Two of these springs connect a pair of 18650 cells to a circuit board, so the yearly need is 4,000. One touches a plus button 6.6 mm across, the other a flat minus end.

Measure from the board's top face and the plane of the cell's end. The cell lies parallel to the board, with its axis 4.9 mm above the top face. The board is 1.6 mm thick. It has three 1.4 mm holes in a row parallel to the cell's end, 5.8 mm from it and 1.9 mm apart. Above the board there is 14 mm of height.

The spring should press with about 3 N, carry 2 A, and take up the spread in cell length through many changes. Fingers will push cells past it, and the air is that of a classroom.

Pressing with 3 N and carrying 2 A calls for a metal that is both spring and conductor: spring-hard phosphor bronze, nickel plated against tarnish. The strip is 0.3 mm thick and 5 mm wide, narrow enough for the plus button.

A straight blade in 5.8 mm of depth would be short and stiff. Instead the leg rises 10.5 mm, turns back through 142°, and a 7.5 mm leaf slopes down toward the cell. A last bend of 60° gives a round nose that touches about 4 mm above the board (4.6 mm when free), close to the cell's axis, and its tip turns away so that a cell doesn't catch.

The upper bend carries the most: 3 N x 7.4 mm on a 5 x 0.3 mm strip is 22.2 / 0.075 = 296 MPa, which spring-hard bronze bears.

The model shows the free spring. With an upper bend of 150° its nose would lie just on the plane of the cell's end, and touch the cell without pressing. With the square of the lever summed along leg, bend and leaf (372 mm³ at that angle), 3 N moves the nose by 3 x 372 / (110,000 MPa x 0.01125 mm⁴) = 0.9 mm, so the free nose must stand that much further out. The upper bend is therefore 142°, which brings 7.5 mm x (sin 142° - sin 150°) = 0.87 mm.

Three tails, 1.2 mm wide and 3 mm long, go through the board for soldering. Three in a row keep the leg from twisting. The blank is laser-cut, then formed.

The model, in CadQuery:

```python
"""Cell contact. The leg lies on z = 0 and runs along +y from the board's top; three tails go through the board.
The cell's end is the plane z = 5.95, and the leaf is drawn free: the cell presses its nose back by 0.87."""

import math

import cadquery as cq

LEG_L = 3
LEAF_T, LEAF_R, LEAF_W, LEAF_TAIL_W = 0.3, 0.8, 5, 1.2
LEAF = [10.5, 142, 7.5, 60, 1.5]  # leg, bend, leaf, bend, tip
LEAF_TAILS = [k * (LEAF_W - LEAF_TAIL_W) / 2 for k in (-1, 0, 1)]


def direction(angle):
    return cq.Vector(math.cos(math.radians(angle)), math.sin(math.radians(angle)))


def bent_section(steps, t, r):
    """A strip seen from its edge: it starts along +x on y = 0, and steps are length, angle, length and so on."""
    at, heading = cq.Vector(0, 0), 0
    outer, inner = [at], [at + direction(90) * t]
    for k, step in enumerate(steps):
        if k % 2 == 0:
            at += direction(heading) * step
        else:
            centre = at + direction(heading + 90) * (r + t)
            heading += step
            at = centre - direction(heading + 90) * (r + t)
        outer.append(at)
        inner.append(at + direction(heading + 90) * t)

    section = cq.Workplane("YZ").moveTo(0, 0)
    for k in range(len(steps)):
        end = outer[k + 1]
        if k % 2 == 0:
            section = section.lineTo(end.x, end.y)
        else:
            section = section.tangentArcPoint((end.x, end.y), relative=False)
    section = section.lineTo(inner[-1].x, inner[-1].y)
    for k in reversed(range(len(steps))):
        end = inner[k]
        if k % 2 == 0:
            section = section.lineTo(end.x, end.y)
        else:
            section = section.tangentArcPoint((end.x, end.y), relative=False)
    return section.close()


tails = (
    cq.Workplane("XY")
    .pushPoints([(x, -LEG_L) for x in LEAF_TAILS])
    .box(LEAF_TAIL_W, LEG_L, LEAF_T, centered=(True, False, False))
)
contact = bent_section(LEAF, LEAF_T, LEAF_R).extrude(LEAF_W / 2, both=True).union(tails)

result = contact
```
